Behind each large joint of a robot arm sit its drive board and encoder. This part closes that end and comes off for service. Heights count from the outer face of the steel plate over the encoder, angles from the side where the arm's branch leaves.

1. The housing is 120 mm across. Its rim is a slanted plane: 4.4 mm above the plate at 0°, 43.6 mm below it at 180°.
2. Inside the rim the housing is bored to 113 mm.
3. A 3 mm foam gasket lies on the rim and seals when squeezed to 2 mm.
4. The plate has three M3 threads, 26 mm from the axis, at 18°, 135° and 252°. It carries the encoder's reader and stands on three brass M3 standoffs, 36 mm high with the board between them.
5. Wires rise 8 mm above the plate, out to a radius of 40 mm.
6. Nothing may stand more than 20 mm above the plate.
7. People may push it sideways with 100 N.
8. Screw heads must be coverable and sealed.
9. 800 a year.

800 a year of a thin shell with posts and ribs pays for an injection mould. ABS is tough enough for knocks. Walls are 2.5 mm with 0.6° draft, all drawn along the joint's axis.

The top stands 16.4 mm above the plate, and the ceiling clears it by 12.4 mm where the wires turn. The lower edge follows the housing's slant, 2 mm off it, so tightening the screws squeezes the gasket by the right amount.

Three posts stand on the plate and carry the screws, with 2 mm of plastic under each head. Their uneven angles let the cap go on one way only.

Ten ribs end in tapered noses that reach just under 1 mm into the 113 mm bore and guide the cap on. They have about 0.3 mm of play there and the screws 0.2 mm, so a hard sideways push reaches the screws first. At 33 N each, 2 mm above the plate, M3 screws bear that easily, but they hand the push on to the plate. At the foot of each standoff 33 N x 36 mm / 2 makes 600 N mm. In a loose standoff that is some 450 MPa in the brass M3 stud, which yields near 300, so the standoffs must be tightened to 0.5 N m. Each stud then pulls its foot down with some 800 N, at 160 MPa. The foot is a hexagon 5.5 mm across flats, whose section modulus over its area is 0.84 mm, so it starts to lift only at 800 N x 0.84 mm = 670 N mm. It stays shut, and the stud hardly bends. Longer noses would not spare the standoffs: the clamped posts take the plate along by friction, and it gives only some 0.02 mm, less than any play the noses can have.

A recess 1.5 mm deep in the top takes a cover over the three screw wells.

The model, in FreeCAD:

```python
"""Large cap. z = 0 is the joint's output end, 136.6 mm below the plate's outer face; +z points to the cap's top, +x to the branch."""

import math
import FreeCAD as App
import Part
from FreeCAD import Vector

CLEAR = {3: 3.4}  # clearance holes

d = 120
length = 153  # output end to the top of the cap
cap_depth = (12, 60)  # at the branch, and opposite
cap_edge = 7
wall = 4.5
cap_post_r = 26
plate_top = 136.6

GASKET_FITTED = 2
POST_ANGLES = (18, 135, 252)  # uneven, so that board, plate and cap go on one way only
CAP_WALL = 2.5
CAP_DRAFT = 0.6
CAP_RECESS = 1.5
DISC_GAP = 3
RIM_W = 3.5  # the housing's wall where it is bored to centre the cap
CAP_RIB_ANGLES, CAP_RIB_T, CAP_NOSE = (35, 60, 85, 110, 150, 175, 230, 265, 290, 315), 1.4, 3

r = d / 2
register_r = r - RIM_W
register_z = length - cap_depth[1] - 2
disc_r = round(0.28 * d)
slope = math.tan(math.radians(CAP_DRAFT))
Z = Vector(0, 0, 1)


def polar(radius, angle, z=0):
    return Vector(radius * math.cos(math.radians(angle)), radius * math.sin(math.radians(angle)), z)


def rim_plane(offset):
    """The slanted face between housing and cap."""
    short, long = cap_depth
    tilt = App.Rotation(Vector(0, 1, 0), -math.degrees(math.atan2(long - short, d)))
    origin = Vector(0, 0, length - (short + long) / 2)
    return App.Placement(origin + tilt.multVec(Vector(0, 0, offset)), tilt)


def section(points):
    """Half section of a round piece, from corners (r, z) or (r, z, fillet)."""
    corners = [Vector(p[0], 0, p[1]) for p in points]
    stops = []
    for i, p in enumerate(points):
        corner = corners[i]
        if len(p) == 2:
            stops.append([corner])
            continue
        back = (corners[i - 1] - corner).normalize()
        ahead = (corners[(i + 1) % len(corners)] - corner).normalize()
        half = back.getAngle(ahead) / 2
        reach = p[2] / math.tan(half)
        middle = (back + ahead).normalize() * (p[2] / math.sin(half) - p[2])
        stops.append([corner + back * reach, corner + middle, corner + ahead * reach])
    edges = []
    for i, stop in enumerate(stops):
        edges.append(Part.LineSegment(stops[i - 1][-1], stop[0]).toShape())
        if len(stop) == 3:
            edges.append(Part.Arc(*stop).toShape())
    return Part.Face(Part.Wire(edges))


def spin(points):
    """Revolves a half section about the z axis."""
    return section(points).revolve(Vector(0, 0, 0), Z, 360)


def cap_profile(wall=0):
    """The cap's outside, or with a wall its inside, down to below the slanted rim."""
    low = register_z
    corner, recess = wall * math.tan(math.pi / 8), disc_r + DISC_GAP
    knee, top = length - cap_edge - corner, length - wall
    side = r - wall - slope * (knee - low)
    return [(0, low), (r - wall, low), (side, knee, 1.5), (side - (top - knee), top, 1.5), (recess + corner, top),
            (recess - CAP_RECESS + corner, top - CAP_RECESS), (0, top - CAP_RECESS)]


def cap_well():
    """The room of a cap screw, sealed by the adhesive disc, which is peeled off for service."""
    floor = plate_top + 2
    return [(0, plate_top), (CLEAR[3] / 2, plate_top), (CLEAR[3] / 2 + 0.05, floor), (3, floor), (3.2, length), (0, length)]


def make_rib(level):
    """A rib on the +x side, with the rim at the given level."""
    foot, knee, top = level - CAP_NOSE, length - cap_edge - 1, length - CAP_WALL + 0.5
    grow = (top - foot) * slope
    inner = r - wall - 2.2
    outline = section([(inner, foot), (register_r - 0.7, foot), (register_r - 0.12, level - 1.5), (register_r - 0.1, level + 0.5),
                       (r - 1.8, level + 2.5), (r - 1.8, knee), (r - cap_edge + 0.8, top), (inner - grow, top)])
    side = outline.translated(Vector(0, -2, 0)).extrude(Vector(0, 4, 0))
    low, high = CAP_RIB_T / 2, CAP_RIB_T / 2 + grow
    x = inner - 3
    front = Part.Face(Part.makePolygon([Vector(x, -low, foot), Vector(x, low, foot), Vector(x, high, top), Vector(x, -high, top),
                                        Vector(x, -low, foot)]))
    return side.common(front.extrude(Vector(10, 0, 0)))


def make_cap():
    rim, ceiling = rim_plane(GASKET_FITTED), length - CAP_WALL
    cap = spin(cap_profile()).cut(spin(cap_profile(CAP_WALL)))
    cap = cap.rotated(Vector(0, 0, 0), Z, 175)  # the seam lies behind a rib
    below = Part.makeBox(200, 200, 100, Vector(-100, -100, -100))
    cap = cap.cut(below.transformed(rim.toMatrix()))

    root = ceiling - CAP_RECESS
    post = spin([(0, plate_top), (4.8, plate_top), (5, root + 0.05, 0.8), (6.2, root + 0.05), (6.2, ceiling), (0, ceiling)])
    well = spin(cap_well())
    for a in POST_ANGLES:
        place = polar(cap_post_r, a)
        cap = cap.fuse(post.translated(place)).cut(well.translated(place))

    ribs = []
    for a in CAP_RIB_ANGLES:
        level = rim.Base.z + (polar(register_r, a).x - rim.Base.x) * (cap_depth[1] - cap_depth[0]) / d
        ribs.append(make_rib(level).rotated(Vector(0, 0, 0), Z, a))
    return cap.multiFuse(ribs).removeSplitter()


result = make_cap()
Part.show(result)
```
